- Holds one end of the wire rope inside a rubber flex joint on a subsea anchor.
- Heights run from the outer face of the flange that it screws into. That flange has an M24 x 1.5 thread from 0 to 12 mm and ends there in a 30 mm spigot.
- Rope: 8 mm, with a swaged 17.5 mm ball whose centre rests at 9 mm. The ball's 11.5 mm shank points away from the flange. The ball must have 1 mm of slack before it bears, and its shank must be able to swing.
- The ball is swaged on after the socket has been threaded on the rope.
- Pull: 15.7 kN away from the flange.
- A rubber sleeve of 29.5 mm bore is pushed over the outside and bonded.
- It is tightened from the flange's outer face.
- Seawater; 240 a year.

The ball has to sit low in the flange and still be caught from above, so the socket is a cup, open at the threaded end. Its 18.5 mm bore closes in a spherical seat to a 13.5 mm throat. That passes the rope and shank but not the ball, and it lies so that the ball moves 1 mm before it bears. Above the throat the mouth flares by 20° a side for the swing.

The weakest section is the thread relief, 22 mm outside and 18.5 inside: 15,700 / 111 = 141 MPa. Stainless steel 316 yields at 205.

The 30 mm head seats on the spigot and carries the sleeve on at the same diameter, with a 1.5 mm radius to lead it. Since the bore leaves no room for a hexagon, two crossed slots, 5 wide and 2.5 deep, in the threaded end take a face key. The socket is turned, and the slots are milled.

The model, in build123d:

```python
"""Rope socket. A cup for the rope's ball, screwed into the flange up to its head; it has the flange's origin."""

import math
from build123d import *

FLANGE_T = 8
SPIGOT_D, SPIGOT_H = 30, 4  # of the flange; the rope socket's head goes on at this diameter
ROPE_SOCKET_THREAD = 24
ROPE_SOCKET_Z, ROPE_SOCKET_TOP = 0.5, 19  # its two ends, from the flange's outer face
ROPE_SOCKET_R = 1.5  # leads the sleeve on
ROPE_SOCKET_RELIEF_D, ROPE_SOCKET_RELIEF_L = 22, 2.5
ROPE_SOCKET_SLOT_W, ROPE_SOCKET_SLOT_H = 5, 2.5  # two crossed slots in its threaded end take a face key
ROPE_SOCKET_THROAT, ROPE_SOCKET_FLARE = 13.5, 20  # the ball's shank swings in it before the rope bends
ROPE_BALL_D, ROPE_BALL_PLAY, ROPE_BALL_Z = 17.5, 1, 9
ROPE_SLACK = 1  # at rest each ball lies so far off its seat
LEAD_IN = 0.5
UP = (Align.CENTER, Align.CENTER, Align.MIN)
DOWN = (Align.CENTER, Align.CENTER, Align.MAX)


def tan(angle):
    return math.tan(math.radians(angle))


def rims(part, diameter):
    """The circular edges of this diameter."""
    return part.edges().filter_by(GeomType.CIRCLE).filter_by(lambda e: abs(2 * e.radius - diameter) < 0.001)


ROPE_SEAT_R = (ROPE_BALL_D + ROPE_BALL_PLAY) / 2
ROPE_THROAT_Z = ROPE_BALL_Z + ROPE_SLACK + math.sqrt(ROPE_BALL_D ** 2 - ROPE_SOCKET_THROAT ** 2) / 2
ROPE_SEAT_Z = ROPE_THROAT_Z - math.sqrt(ROPE_SEAT_R ** 2 - ROPE_SOCKET_THROAT ** 2 / 4)
ROPE_SOCKET_MOUTH = ROPE_SOCKET_THROAT + 2 * (ROPE_SOCKET_TOP - ROPE_THROAT_Z) * tan(ROPE_SOCKET_FLARE)

shoulder = FLANGE_T + SPIGOT_H
with BuildPart() as socket:
    with Locations((0, 0, ROPE_SOCKET_Z)):
        Cylinder(ROPE_SOCKET_THREAD / 2, shoulder - ROPE_SOCKET_RELIEF_L - ROPE_SOCKET_Z, align=UP)
    chamfer(socket.edges().sort_by(Axis.Z)[0], 2 * LEAD_IN)
    with Locations((0, 0, shoulder)):
        Cylinder(ROPE_SOCKET_RELIEF_D / 2, ROPE_SOCKET_RELIEF_L, align=DOWN)
        Cylinder(SPIGOT_D / 2, ROPE_SOCKET_TOP - shoulder, align=UP)
    fillet(rims(socket, SPIGOT_D).sort_by(Axis.Z)[-1], ROPE_SOCKET_R)
    with BuildSketch(Plane.XZ):
        with BuildLine():
            Polyline((ROPE_SOCKET_THROAT / 2, ROPE_THROAT_Z), (ROPE_SOCKET_MOUTH / 2, ROPE_SOCKET_TOP), (0, ROPE_SOCKET_TOP), (0, 0), (ROPE_SEAT_R, 0), (ROPE_SEAT_R, ROPE_SEAT_Z))
            RadiusArc((ROPE_SEAT_R, ROPE_SEAT_Z), (ROPE_SOCKET_THROAT / 2, ROPE_THROAT_Z), -ROPE_SEAT_R)
        make_face()
    revolve(axis=Axis.Z, mode=Mode.SUBTRACT)
    with BuildSketch(Plane.XY.offset(ROPE_SOCKET_Z)):
        with PolarLocations(0, 2, angular_range=180):
            Rectangle(SPIGOT_D, ROPE_SOCKET_SLOT_W)
    extrude(amount=ROPE_SOCKET_SLOT_H, mode=Mode.SUBTRACT)

result = socket.part
```
